Background: a lift's front arm has an outer box tube, 100 x 100 x 8 mm with corners of 12 mm radius, in which a second tube slides. When the arm is loaded, the inner end of the sliding tube pushes up against the outer tube's roof. The roof needs reinforcing.

Distances are along the arm from its pin.
- The pushing face is 70 mm long and 64 mm wide. It travels between 100 and 400 mm.
- Up to 215 mm the roof is already stiffened by a welded frame, which ends in an upright plate there. The tube's mouth is at 495 mm.
- The push is greatest at full reach: 74 kN in the proof test.
- Car sills pass over the arm: no more than 15 mm above the tube.
- The tube's inside must stay free.
- Road grime and salt; 2,000 a year.

With the 74 kN spread along some 150 mm of tube, the 8 mm roof bends between the flanks at roughly 350 MPa, which leaves S355 no margin. A second 8 mm plate on top about halves that. It stands 8 mm high, well under the sill limit, and leaves the bore alone.

It starts against the upright plate at 215 mm and is 190 mm long, so it ends at 405 mm, just past the furthest point of the push. Beyond that the roof isn't pressed, and more plate would only add weight.

The width is 70 mm. The tube's top is flat for 76 mm between its rounded corners, so a 3 mm ledge is left on each side for the fillet weld. The plate's corners are rounded by 3 mm, so that the bead runs from the upright plate round the free end and back without a stop. A second bead closes the joint with the upright plate, across the top and down both corners, so that no salt creeps underneath.

It is laser-cut from S355, welded on and powder coated with the arm.

The model, in FreeCAD:

```python
"""Doubler. x runs along the arm from the upright plate, 215 mm from the arm's pin; z = 0 is the tube's top."""

import FreeCAD as App
import Part
from FreeCAD import Vector

DOUBLER = (190, 70, 8)

length, width, t = DOUBLER
r = 3

plate = Part.makeBox(length, width, t, Vector(0, -width / 2, 0))
upright = [
    e for e in plate.Edges
    if abs(e.Vertexes[0].Z - e.Vertexes[1].Z) > t / 2
]
result = plate.makeFillet(r, upright)

Part.show(result)
```
